Between a gearmotor and a wet drive shaft in a pool robot, torque of up to 2 N m has to pass at 115 rpm although the two axes may be a millimetre apart. From the shoulder of the motor shaft's tang as datum, that tang is 5 mm thick, 8 mm wide and 4.5 mm long; the driven shaft, 12 mm across, starts at 6.7 mm and has a slot 5.2 mm wide and 4.5 mm deep, and the piece has to go in from that side through a 17 mm bore. It runs in chlorinated or salt water against two shafts of 316 stainless, cannot be reached for service, and 80,000 are used a year.

Parallel axes that miss each other by a millimetre call for an Oldham cross: one slot, and one tang at right angles to it, each free to slide.

The body is 14 mm across and 6.2 mm long. Its slot, 5.2 mm wide and 4.5 mm deep, takes the motor's tang with 0.2 mm of play. The piece's own tang is 5 mm thick, 12 mm wide and 4.5 mm high. It stops 0.3 mm short of the driven slot's floor, so the shafts never push on each other. At 14 mm, the body passes through the 17 mm bore together with the driven shaft.

At 2 N m, a couple about 8 mm apart loads each half of the tang with 250 N, which bends its root with roughly 25 MPa. The bridge between slot and tang sees about twice that, which is still little for 316 stainless; the steel also suits the water. Milling two crossed features 80,000 times is slow, so the piece is metal injection moulded, with 0.6 mm lead-ins, then tumbled, carburised at low temperature and passivated.

In bare steel it would wear too fast: both shafts are 316 too, and 316 galls on itself from some 15 MPa. The flats of the motor's tang are only 6.2 mm wide and bear over 3.7 mm of depth, so at 2 N m each loaded half presses with 480 N, or about 40 MPa, while it slides. The carburising, at least 0.02 mm deep, sets a hard surface against both softer shafts, and leaves it stainless.

The model, in CadQuery:

```python
"""Coupler."""

import cadquery as cq

SHAFT_D = 12
SHAFT_X = 121.5
TANG = 5
SLOT_DEPTH = 4.5
SLOT_WIDTH = TANG + 0.2
COUPLER_X = 115
COUPLER_D = 14
COUPLER_BODY = 6.2


def make_coupler():
    """Oldham cross: its slot takes the gearmotor's tang, and its own tang stands across that, so that it floats by a millimetre each way.
    z = 0 is the slotted face, 0.2 mm beyond the shoulder of the motor's tang, and z points to the driven shaft.
    COUPLER_X and SHAFT_X are counted from the middle of the robot.
    Carburised at low temperature, at least 0.02 mm deep, so that it doesn't gall on the shafts."""
    slot, tang, end = SLOT_WIDTH / 2, TANG / 2, SHAFT_X + SLOT_DEPTH - 0.3 - COUPLER_X
    slot_cut = (
        cq.Workplane("XZ")
        .polyline([(-slot - 0.6, 0), (slot + 0.6, 0), (slot, 0.6), (slot, SLOT_DEPTH), (-slot, SLOT_DEPTH), (-slot, 0.6)])
        .close()
        .extrude(COUPLER_D, both=True)
    )
    shaft = cq.Workplane("XY", origin=(0, 0, COUPLER_BODY)).circle(SHAFT_D / 2).extrude(end - COUPLER_BODY)
    cross_tang = (
        cq.Workplane("YZ")
        .polyline([(-tang, COUPLER_BODY), (tang, COUPLER_BODY), (tang, end - 0.6), (tang - 0.6, end), (0.6 - tang, end), (-tang, end - 0.6)])
        .close()
        .extrude(COUPLER_D, both=True)
        .intersect(shaft)
    )
    return cq.Workplane("XY").circle(COUPLER_D / 2).extrude(COUPLER_BODY).cut(slot_cut).union(cross_tang)


result = make_coupler()
```
